The plug is the turning core of a cabinet lock, 100,000 a year. Heights count from the housing flange's back. It turns 90° in a 13 mm bore from −0.8 to −19.5, kept by an 8 mm E-clip behind. In front, a recess of 8.1 mm radius and 1.5 depth has two stop faces, each 4.55 mm off the axis, for 0.5 N m. The key's blade is 7 × 1.9 × 22.3 mm, with its shoulder at +4. Five wafers, 5.6 × 1.21 and 12.75 long, lie 2.8 apart from −3.2 back, each with a 1.9 mm spring 3.9 off the axis. A 17 mm cap of 0.38 sheet covers the head; under it a 9 × 3.8 flap swings on a 1 × 12 pin at +2.7, 2.3 off the axis. Behind, a bolt with a 3.2 mm cross slot between −22.8 and −25.6 must move 4 mm.

Five cross slots with spring pockets decide how this is made. I cast it in zinc lying down, so the die's halves form slots and pockets along their pull, and slides form the keyway and the rear peg. It is passivated; nothing is milled.

The body is 12.8 mm for the greased bore. A 3 mm peg stands 4 mm off the axis, so a quarter turn moves the bolt by 4 mm and ends on dead centre behind it. A stud under the head is 9 mm wide and 1.3 high. Its sides meet the stop faces with about 5.4 mm of lever: 0.5 N m is 92 N, over 1.9 mm² 49 MPa.

The spring pockets alternate from side to side. At assembly each slot's edge is staked over a step in its wafer, so the plug can be handled full. The head narrows below its rim for the cap's crimp and has two dimples that key it. A ward in the keyway runs in the key's flute.

The part in FreeCAD (millimetres):

```python
"""Plug."""

import math

import FreeCAD as App
import Part
from FreeCAD import Vector

FACE = 4
DRAFT = 1
CAP_D = 17
CAP_T = 0.38
CAP_R = 1.5
CRIMP_Z, CRIMP, COLLAR_Z, DENT, DENT_R, DENT_Z = 0.3, 0.5, -0.8, 0.4, 1, 1.4
PLUG_D = 12.8
SLEEVE_Z = -19.5
STUD_W = 9
STUD_H = 1.3
CLIP_D, CLIP_T, CLIP_GROOVE, CLIP_EDGE, CLIP_FLOAT, TAIL_D = 8, 1, 1.05, 1.8, 0.3, 11.4  # DIN 6799 8
PEG_D = 3
THROW = 4
PEG_Z = -25.1
CODE = (2, 3, 1, 3, 2)
WAFER_T, WAFER_W, WAFER_Z, WAFER_PITCH, WAFER_SLOT = 1.21, 5.6, -3.2, 2.8, 1.4
KEY_LEAN = 0.1
TAB_X = -1.3
NEST_Y = 3.9
NEST_X = 2.6
STEP_DEPTH = 0.5
KEEPER_X = -5
SHUTTER_T = 0.3
SHUTTER_W = 9
SHUTTER_L = 3.8
SHUTTER_DEPTH = 5
HINGE_Y = 2.3
HINGE_D = 1
HINGE_L = 12
KEY_T = 1.9
BLADE_W = 7
BLADE_L = 22.3
FLUTE_X = -1.2
FLUTE_W = 1.6
FLUTE_DEPTH = 0.6
CORNER_R = 0.3
HEAD_TOP = FACE - CAP_T
CLIP_Z = SLEEVE_Z - CLIP_FLOAT - CLIP_T
TAIL_Z = CLIP_Z - CLIP_EDGE
KNUCKLE_R = HINGE_D / 2 + 0.05 + SHUTTER_T
HINGE_Z = HEAD_TOP - KNUCKLE_R - 0.05
WAFER_ZS = [WAFER_Z - i * WAFER_PITCH for i in range(len(CODE))]
WAFER_SPRING = (0.2, 1.9, 8, 6.5, NEST_X - TAB_X)

ORIGIN = Vector(0, 0, 0)
X, Z = Vector(1, 0, 0), Vector(0, 0, 1)


def wedge(width, height, length, in_x, in_z):
    """A box along +y, centred on the axis; its far end is drawn in by in_x and in_z on each side."""
    x, z = width / 2, height / 2
    return Part.makeWedge(-x, 0, -z, -z + in_z, -x + in_x, x, length, z, z - in_z, x - in_x)


def drafted(width, height, length, angle):
    """A box along +y that narrows by the same angle on all four sides."""
    inset = length * math.tan(math.radians(angle))
    return wedge(width, height, length, inset, inset)


def corners(width, height):
    """The centres of a rounded rectangle's corners, each with its arc's first angle."""
    x, y = width / 2 - CORNER_R, height / 2 - CORNER_R
    return [(x, y, 0), (-x, y, 90), (-x, -y, 180), (x, -y, 270)]


def rounded(width, height, z):
    arcs = [Part.makeCircle(CORNER_R, Vector(x, y, z), Z, a, a + 90) for x, y, a in corners(width, height)]
    edges = []
    for arc, following in zip(arcs, arcs[1:] + arcs[:1]):
        edges += [arc, Part.makeLine(arc.Vertexes[-1].Point, following.Vertexes[0].Point)]
    return Part.Wire(edges)


def rounded_room(width, height, depth, angle):
    """A rounded rectangle sunk from z = 0 to the rear; its walls and corners narrow together."""
    inset = depth * math.tan(math.radians(angle))
    across = wedge(width, height - 2 * CORNER_R, depth, inset, 0).rotated(ORIGIN, X, -90)
    along = wedge(width - 2 * CORNER_R, height, depth, 0, inset).rotated(ORIGIN, X, -90)
    quarters = [
        Part.makeCone(CORNER_R - inset, CORNER_R, depth, ORIGIN, Z, 90)
        .rotated(ORIGIN, Z, a)
        .translated(Vector(x, y, -depth))
        for x, y, a in corners(width, height)
    ]
    return across.multiFuse([along] + quarters).removeSplitter()


def keyway():
    """The key's way through the plug, with the ward that runs in the key's flute, and the shutter's room above it."""
    mouth = rounded(BLADE_W + 0.65, KEY_T + 1.1, 0)
    end = rounded(BLADE_W + 0.2, KEY_T + 0.25, -BLADE_L)
    way = Part.makeLoft([mouth, end], True).translated(Vector(KEY_LEAN, 0, HEAD_TOP))
    ward = (
        drafted(FLUTE_W - 0.3, 3, BLADE_L, DRAFT)
        .rotated(ORIGIN, X, 90)
        .translated(Vector(FLUTE_X, FLUTE_DEPTH - 0.15 - KEY_T / 2 - 3 / 2, HEAD_TOP - BLADE_L))
    )
    front, rear = HINGE_Y - SHUTTER_L - 0.35, HINGE_Y + KNUCKLE_R + 0.1
    room = rounded_room(SHUTTER_W + 0.7, rear - front, SHUTTER_DEPTH, 2).translated(
        Vector(0, (front + rear) / 2, HEAD_TOP)
    )
    hinge = (
        drafted(HINGE_L + 0.3, HINGE_D + 0.15, HEAD_TOP - HINGE_Z + HINGE_D / 2, 2)
        .rotated(ORIGIN, X, -90)
        .translated(Vector(0, HINGE_Y, HEAD_TOP))
    )
    return way.cut(ward).fuse(room).fuse(hinge).removeSplitter()


def dents(radius):
    """Two dents in the cap's skirt key it to the plug."""
    x = CAP_D / 2 + DENT_R - DENT
    ball = Part.makeSphere(radius).translated(Vector(x, 0, DENT_Z))
    return [ball, ball.rotated(ORIGIN, Z, 180)]


def spring_pocket(angle):
    """A wafer spring's round pocket, open to the wafer's slot, along +x on the +y side.

    It starts just outside the plug's skin. The edges between bore and slot are rounded by the draft.
    """
    start = 0.5
    length = PLUG_D / 2 + NEST_X - start
    slope = math.tan(math.radians(angle))
    near, far = start * slope, (start + length) * slope
    radius = WAFER_SPRING[1] / 2 + 0.2
    half = (WAFER_SLOT + 0.1) / 2
    edge_x = -math.sqrt(radius**2 - half**2)
    opening = math.degrees(math.asin(half / radius))

    bore = Part.makeCone(radius - near, radius - far, length, ORIGIN, Z, 360 - 2 * opening)
    bore = bore.rotated(ORIGIN, Z, opening - 180)
    left = -NEST_Y / 2
    passage = Part.makeWedge(
        left + near, 0, -half + near, -half + far, left + far,
        edge_x, length, half - near, half - far, edge_x,
    ).rotated(ORIGIN, X, 90)
    upper, lower = Vector(edge_x, half, 0), Vector(edge_x, -half, 0)
    throat = Part.Face(Part.makePolygon([ORIGIN, upper, lower, ORIGIN])).extrude(Vector(0, 0, length))
    for corner in (upper, lower):
        throat = throat.cut(Part.makeCone(near, far, length, corner, Z))

    pocket = bore.multiFuse([throat, passage]).removeSplitter()
    return pocket.rotated(ORIGIN, Vector(1, 1, 1), 120).translated(Vector(start - PLUG_D / 2, NEST_Y, 0))


staked = True

head_r, neck_r = CAP_D / 2 - CAP_T, CAP_D / 2 - CAP_T - CRIMP
groove = CLIP_Z + CLIP_GROOVE
# ends the key's turn in the housing's recess
stud_half = drafted(CAP_D / 2 + 1, 2 * STUD_H, STUD_W / 2, DRAFT)
stud = (
    stud_half.rotated(ORIGIN, Z, -90)
    .fuse(stud_half.rotated(ORIGIN, Z, 90))
    .translated(Vector(0, CAP_D / 2, COLLAR_Z))
    .common(Part.makeCylinder(neck_r, CAP_D, Vector(0, 0, -CAP_D / 2)))
)
edge_r = CAP_R - CAP_T
outline = [
    (head_r, HEAD_TOP - edge_r),
    (head_r, CRIMP_Z),
    (neck_r, CRIMP_Z - CRIMP),
    (neck_r, COLLAR_Z),
    (PLUG_D / 2, COLLAR_Z),
    (PLUG_D / 2, groove + 0.06),
    (CLIP_D / 2, groove),
    (CLIP_D / 2, CLIP_Z),
    (TAIL_D / 2, CLIP_Z - 0.035),
    (TAIL_D / 2, TAIL_Z),
    (0, TAIL_Z),
    (0, HEAD_TOP),
    (head_r - edge_r, HEAD_TOP),
]
points = [Vector(x, 0, z) for x, z in outline]
bend = edge_r * (1 - math.sqrt(0.5))
edge = Part.Arc(points[-1], Vector(head_r - bend, 0, HEAD_TOP - bend), points[0]).toShape()
profile = Part.Face(Part.Wire(Part.makePolygon(points).Edges + [edge]))
plug = profile.revolve(ORIGIN, Z, 360).fuse(stud)
for ball in dents(DENT_R + CAP_T):
    plug = plug.cut(ball)
# drawn unlocked; the quarter turn takes the peg to +y, on dead centre behind the bolt
peg = Part.makeCylinder(PEG_D / 2, TAIL_Z - PEG_Z, Vector(-THROW, 0, PEG_Z))
plug = plug.fuse(peg).removeSplitter()

pocket = spring_pocket(0.6)
for i, z in enumerate(WAFER_ZS):
    for way in (1, -1):  # each slot opens out from the middle
        slot = (
            drafted(WAFER_W + 0.35, WAFER_SLOT + 0.1, PLUG_D / 2, 0.6)
            .rotated(ORIGIN, Z, way * 90)
            .translated(Vector(way * PLUG_D / 2, 0, z))
        )
        plug = plug.cut(slot)
    side = (-1) ** i  # the springs' pockets alternate
    nest = pocket.rotated(ORIGIN, X, 0 if side > 0 else 180).translated(Vector(0, 0, z))
    plug = plug.cut(nest)
    if staked:  # the slot's edge is dented, and flows into the wafer's step
        keeper_w = 2 * STEP_DEPTH - 0.2
        keeper = Part.makeBox(
            0.55,
            keeper_w,
            WAFER_T,
            Vector(KEEPER_X - 0.55, -side * WAFER_W / 2 - keeper_w / 2, z - WAFER_T / 2),
        )
        dent = Part.makeBox(
            2,
            1.2,
            WAFER_T,
            Vector(KEEPER_X + 0.2 - 2, -side * (WAFER_W / 2 + 1) - 1.2 / 2, z - WAFER_T / 2),
        )
        plug = plug.fuse(keeper).cut(dent)
    plug = plug.removeSplitter()
plug = plug.cut(keyway()).removeSplitter()

result = plug
Part.show(result)
```
